The spring balancer of a welding robot pulls on the lower arm through this part, with up to 75 kN, while the arm swings through 136°. From the arm's outer face, a flat 124 mm across, a 50 mm bore runs inward through a rib from 0 to 42 mm, across an open gap to 94, and on into the hub, where it ends blind at 122. In the middle of the gap, at 68 mm, sits the rod's roller bearing, 50 mm in bore and 40 wide, whose inner ring has a grease groove at its centre; it must be greased from outside, and the part must come out for service. The springs pull with 43 kN even when the arm is upright, so jack screws in the balancer's cap must take their load before the part is drawn. Make 1,500 a year.

Held on both sides of the gap, a 50 mm pin bends like a short beam. With its supports about 86 mm apart, 75 kN × (86/4 − 40/8) mm over 12,270 mm³ gives about 100 MPa, before the notch of the grease hole. C45 bears that. It is turned, induction-hardened and ground, so the pin slides through the bearing and both bores without scoring.

The shank is 120 mm long and stops 2 mm short of the blind end. An 88 mm head, 8 mm thick, lies on the outer face; four M8 screws on a 70 mm circle hold it there and stop the pin from turning.

Grease enters at an M8 nipple thread in the head and follows a 6.8 mm hole down the middle. It leaves through a 4 mm cross hole 68 mm below the head, right at the bearing's groove.

The model, in CadQuery:

```python
"""Crank pin."""

import cadquery as cq

PITCH = 1.25  # ISO 261, M8
CLEARANCE = 9  # ISO 273, M8
BEARING_BORE = 50
BALANCER_SIDE = -190
PIN_HEAD = 8
CRANK_FACE = -258

HEAD_D = 88
PIN_LENGTH = 120
LEAD = 1
BOLT_CIRCLE = 70
NIPPLE, NIPPLE_DEPTH = 8, 10
CORE = 6.8
CROSS_HOLE = 4
CROSS_Z = CRANK_FACE - BALANCER_SIDE

# Head and pin
head = cq.Workplane("XY").circle(HEAD_D / 2).extrude(PIN_HEAD).edges("%CIRCLE").chamfer(LEAD)
pin = cq.Workplane("XY").circle(BEARING_BORE / 2).extrude(-PIN_LENGTH).faces("<Z").edges().chamfer(LEAD)
piece = head.union(pin)

# Screw holes
piece = piece.cut(
    cq.Workplane("XY", origin=(0, 0, -1))
    .polarArray(BOLT_CIRCLE / 2, 45, 360, 4)
    .circle(CLEARANCE / 2)
    .extrude(PIN_HEAD + 1)
)

# Grease bore, tapped for the nipple at its mouth
bore_end = CROSS_Z - 2
grease_bore = (
    cq.Workplane("XZ")
    .polyline(
        [
            (0, PIN_HEAD),
            (NIPPLE / 2, PIN_HEAD),
            (NIPPLE / 2, PIN_HEAD - NIPPLE_DEPTH),
            (CORE / 2, PIN_HEAD - NIPPLE_DEPTH),
            (CORE / 2, bore_end),
            (0, bore_end - 0.3 * CORE),
        ]
    )
    .close()
    .revolve(360, (0, 0), (0, 1))
)
piece = piece.cut(grease_bore)

# Cross hole from the grease bore to the bearing, on the -x side
cross_hole = cq.Workplane("YZ", origin=(0, 0, CROSS_Z)).circle(CROSS_HOLE / 2).extrude(-BEARING_BORE)
result = piece.cut(cross_hole)
```
